- Closes the circuit bay of an alternator regulator for life, against salt water and dust.
- The bay opens in a flat face of a housing in PPS with 40% glass. Opening: 33.7 x 21.6 mm, corner radii 1.3 mm. From one corner as origin, the corner at (33.7, 0) is cut off from (29.2, 0) to (33.7, 2.6).
- A round boss of 6.8 mm radius, with a 0.4 mm fillet at its foot, stands on the same face at (23.2, 30.0).
- The straight wall of a brush box, 6.7 mm high, stands on the same face too. It runs parallel to the cut corner, 2.2 mm outside it, and on past both its ends.
- A chip reaches to 0.3 mm below the face. Soft gel fills the bay to 1.0 mm below it.
- The cover is visible from outside.
- The housing runs at up to about 130 °C, in air from -40 to 100 °C.
- 200,000 a year.

The bay is never opened again, so the cover is glued all round. It is moulded in the housing's own PPS with 40% glass, so both expand alike and the glue line is spared.

A plate 1 mm thick overlaps the opening on every side as a land for the adhesive. Beside the boss it is cut back to a radius of 7.2 mm, to clear the fillet. That leaves the narrowest land, 1.2 mm. Along the brush box the plate's edge stays 0.4 mm off the wall.

A lip underneath, 1 mm wide and 0.6 mm deep, follows the opening with 0.15 mm of play. It centres the cover while the glue cures. The cut corner lets it go in one way only. Inside the lip the underside is flat, so the chip keeps its 0.3 mm.

The gate lies on the underside beside the chip, where the 1 mm of air above the gel has room for its stub. The ejectors push on that side too, and the visible top stays clean, with its edge rounded to 0.6 mm.

The model, in FreeCAD:

```python
"""Cover, in the alternator's axes: z is the shaft, and the housing's face lies at z = TOP.
COVER and BAY are in axes turned by BAY_ANGLE about z; there the brief's corner (0, 0) is (-11.7, 19.6).
STUD is the centre of the boss, in the axes before that turn."""

from math import cos, radians, sin, sqrt, tan
import FreeCAD as App
import Part
from FreeCAD import Vector

TOP = 20.8
DRAFT = 1
EDGE_R = 0.4
FIT = 0.15
CORNER_R = 1
STUD = (-37.2, 34.8)
BOSS_R = 6.8
BAY_ANGLE = 60
COVER_T = 1
COVER_R = 3
COVER_EDGE = 0.6
COVER = [(-14.3, 18), (18.3, 18), (24.3, 21.5), (24.3, 43.2), (11, 43.2), (11, 45.3), (-14.3, 45.3)]
BAY, BAY_R, LIP_W, LIP_H = [(-11.7, 19.6), (17.5, 19.6), (22, 22.2), (22, 41.2), (-11.7, 41.2)], 1.3, 1, 0.6


def turn(angle, u, v):
    a = radians(angle)
    return u * cos(a) - v * sin(a), u * sin(a) + v * cos(a)


def normal(start, end):
    """The outward normal of a side, on an outline that runs anticlockwise."""
    return Vector(end[1] - start[1], start[0] - end[0], 0).normalize()


def rounded(points, i, radius):
    """The arc at a corner: its centre, its radius and the outward normals at its two ends."""
    before, at, after = points[i - 1], points[i], points[(i + 1) % len(points)]
    n1, n2 = normal(before, at), normal(at, after)
    centre = Vector(at[0], at[1], 0) - (n1 + n2) * (radius / (1 + n1.dot(n2)))
    return centre, radius, n1, n2


def outline(arcs, z, gap):
    """A wire at a height through the arcs, moved in by a gap; a hollow arc has a negative radius."""
    places = []
    for centre, radius, n1, n2 in arcs:
        middle = (n1 + n2).normalize()
        places.append([centre + n * (radius - gap) + Vector(0, 0, z) for n in (n1, middle, n2)])

    edges = []
    for (start, middle, end), following in zip(places, places[1:] + places[:1]):
        edges.append(Part.Arc(start, middle, end).toShape())
        if end.distanceToPoint(following[0]) > 1e-6:
            edges.append(Part.LineSegment(end, following[0]).toShape())
    return Part.Wire(edges)


def cover_arcs():
    # clearance around the stud's boss, with its two corners rounded
    u, v = turn(-BAY_ANGLE, *STUD)
    r = BOSS_R + EDGE_R
    stud = Vector(u, v, 0)
    up = Vector(0, 1, 0)
    v1, v2 = COVER[4][1] - CORNER_R, COVER[5][1] - CORNER_R
    right = Vector(u + sqrt((r + CORNER_R) ** 2 - (v - v1) ** 2), v1, 0)
    left = Vector(u - sqrt((r + CORNER_R) ** 2 - (v - v2) ** 2), v2, 0)
    n1, n2 = (stud - right).normalize(), (stud - left).normalize()

    return [
        rounded(COVER, 0, COVER_R),
        rounded(COVER, 1, CORNER_R),
        rounded(COVER, 2, CORNER_R),
        rounded(COVER, 3, COVER_R),
        (right, CORNER_R, up, n1),
        (stud, -r, n1, n2),
        (left, CORNER_R, n2, up),
        rounded(COVER, 6, COVER_R),
    ]


def plug(gap):
    """A block that fills the bay up to a gap from its walls."""
    arcs = [rounded(BAY, i, BAY_R) for i in range(len(BAY))]
    return Part.Face(outline(arcs, TOP, gap)).extrude(Vector(0, 0, -LIP_H))


def make_cover():
    arcs = cover_arcs()
    bottom = outline(arcs, TOP, 0)
    top = outline(arcs, TOP + COVER_T, COVER_T * tan(radians(DRAFT)))
    plate = Part.makeLoft([bottom, top], True, True)
    top_face = max(plate.Faces, key=lambda face: face.CenterOfMass.z)
    plate = plate.makeFillet(COVER_EDGE, top_face.Edges)

    lip = plug(FIT).cut(plug(FIT + LIP_W))  # locates it in the bay
    return plate.fuse(lip).rotated(Vector(0, 0, 0), Vector(0, 0, 1), BAY_ANGLE)


result = make_cover()
Part.show(result)
```
